Ten filling needles hang in a row from this bar, which rises and falls on two rails and comes down by weight alone. Because hands get under it, the bar itself may weigh 300 g at most.

Measure x from the middle, y forward from the rail carriages' faces, z up from the bar's underside. Two arms support it at x ±100, with M3 threads at x ±95 and ±105, y 4.5; a hook below has M3 threads at x ±14, y 4.5. M3 x 12 cap screws should enter about 7 mm. The needle holders are 9 mm wide, hang below and bear with a lip on the front edge at y 36. Each is clamped from above at y 25 by an M3 thumb screw with a 12 mm head. They're normally 19.5 mm apart but must be adjustable. At the bottom, the hook rests 10 mm behind y 0 while someone leans with 200 N at x 0, y 15. Cabinet width: 360 mm. 100 a year.

Weight and straightness decide this one. A 356 x 36 x 8 mm bar of 6061 comes to 240 g; steel would be almost three times that. Outline, slot and holes are milled in one set-up, so the holders run parallel to the carriages.

One slot, 3.4 mm wide and 340 mm long, lets the holders slide to any pitch between 12 and 37 mm, while their lips on the front edge keep them square. The slot leaves 8 mm of metal at each end. The six fixing screws sit in 6 mm counterbores, 3.2 mm deep; with 4.8 mm left under the heads, they enter 7.2 mm.

The leaning hand acts 25 mm in front of the hook's rest, so it twists the bar with 5 N m, half to each arm. The strip behind the slot, 23.3 x 8 mm, takes 2.5 N m at about 6 MPa. The upper front edge has a 4.5 mm chamfer.

CAD program (build123d, mm):

```python
"""Needle bar. Here y runs to the rear and the carriages' faces lie at y = -16, so the brief's y is -16 - y; x and z are the brief's."""

from build123d import *

CLEAR = {2: 2.2, 3: 3.4, 4: 4.5, 5: 5.5}
MGN15C = dict(rail=(15, 10), pitch=40, block=(32, 42, 16), skirt=4, holes=(25, 20), thread=4)
SIDES = (-1, 1)
LIFT_RAIL_X = 100
BLOCK_FACE = -MGN15C["block"][2]
ARM_PAD = 9
BAR_LENGTH, BAR_W, BAR_H, BAR_BEVEL, BAR_SLOT, BAR_SLOT_Y, BAR_BORE = 356, 36, 8, 4.5, 340, -41, (6, 3.2)
BAR_FRONT = BLOCK_FACE - BAR_W
ARM_BAR_HOLES = [(s * 5, BLOCK_FACE - ARM_PAD / 2) for s in SIDES]
HOOK_HOLES = [(s * 14, BLOCK_FACE - ARM_PAD / 2) for s in SIDES]
BAR_HOLES = [(s * LIFT_RAIL_X + x, y) for s in SIDES for x, y in ARM_BAR_HOLES] + HOOK_HOLES
BELOW = (Align.CENTER, Align.CENTER, Align.MAX)
UP = (0, 0, 1)
RIGHT = (1, 0, 0)
FORE = (0, -1, 0)


def at(x, y, z, way=UP, across=None):
    """A place whose z points the given way."""
    return Location(Plane((x, y, z), x_dir=across or (FORE if way[0] else RIGHT), z_dir=way))


def block(xs, ys, zs, mode=Mode.ADD):
    with Locations((min(xs), min(ys), min(zs))):
        Box(abs(xs[1] - xs[0]), abs(ys[1] - ys[0]), abs(zs[1] - zs[0]), align=Align.MIN, mode=mode)


def holes(places, d, depth):
    """Holes sunk against the z of each place."""
    with Locations(*places):
        Cylinder(d / 2, depth, align=BELOW, mode=Mode.SUBTRACT)


with BuildPart() as bar:
    block((-BAR_LENGTH / 2, BAR_LENGTH / 2), (BAR_FRONT, BLOCK_FACE), (0, BAR_H))
    chamfer(bar.edges().filter_by(Axis.X).group_by(Axis.Y)[0].sort_by(Axis.Z)[-1], BAR_BEVEL)
    with BuildSketch():
        with Locations((0, BAR_SLOT_Y)):
            SlotOverall(BAR_SLOT, CLEAR[3])
    extrude(amount=BAR_H, mode=Mode.SUBTRACT)
    holes([at(*p, BAR_H) for p in BAR_HOLES], CLEAR[3], BAR_H)
    holes([at(*p, BAR_H) for p in BAR_HOLES], *BAR_BORE)

result = bar.part
```
